On each side of a toy robot's head a coloured disc covers a round hole, 26 mm across, in a wall 1.9 mm thick. The wall is made of two halves that meet on an upright line through the hole's centre and slide together horizontally. Round the hole the outer face falls away as a 4° cone. There are 24 mm of free radius outside, and at least 5 mm of depth behind the wall. A child must not be able to prise the disc off, since a piece this size could be swallowed. Two per toy make 200,000 a year, fitted by hand.

Because the wall closes from two halves, it can trap the disc, which then needs neither screw nor cement. The disc is 31.4 mm across and covers the hole's edge by 2.7 mm. It is domed to 2.1 mm, with a rounded rim that gives a fingernail little to pull on.

A ring of 25.7 mm diameter behind it centres it in the hole with 0.15 mm of play all round. At the top and bottom of this ring a hook 9 mm wide and 1.3 mm thick reaches 1.6 mm behind the wall. Each hook straddles the joint line, so both halves slide over it and hold it. There is about 0.2 mm between hook and wall for easy fitting.

It is injection moulded in turquoise ABS. The hooks are undercut, and two slides in the mould form the room behind them. Turned half round, the disc fits just the same, and one mould serves both ears.

The part in build123d (millimetres):

```python
"""Ear disc. z points outward from the ear's face."""

from build123d import *

WALL = 1.9
GAP = 0.15  # between mouldings that fit or run
EAR_R = 24
EAR_HOLE_R = 13
EAR_DISC_R, EAR_DISC_RISE = 15.7, 2.1
HOOK_W, HOOK_T, HOOK_LAP = 9, 1.3, 1.6  # hold the discs in their openings
CUT = Mode.SUBTRACT

spigot = EAR_HOLE_R - GAP
with BuildPart() as disc:
    with BuildSketch(Plane.XZ):
        with BuildLine():
            Polyline((0, 0.3), (spigot - HOOK_T, 0), (spigot - HOOK_T, -WALL), (spigot, -WALL), (spigot, 0.05),
                     (EAR_DISC_R, 0.05), (EAR_DISC_R, 0.9))
            edge = TangentArc((EAR_DISC_R, 0.9), (EAR_DISC_R - 0.6, 1.5), tangent=(0, 1))
            TangentArc((0, EAR_DISC_RISE), edge @ 1, tangent=(1, 0))
            Line((0, EAR_DISC_RISE), (0, 0.3))
        make_face()
    revolve(axis=Axis.Z)
    # Hooks
    for z, radius, height in ((-WALL, spigot, 0.3), (-WALL - 0.3, EAR_HOLE_R + HOOK_LAP, HOOK_T)):
        with BuildSketch(Plane.XY.offset(z)):
            Circle(radius)
            Circle(spigot - HOOK_T, mode=CUT)
            Rectangle(HOOK_W, 2 * EAR_R, mode=Mode.INTERSECT)
        extrude(amount=-height)

result = disc.part
```
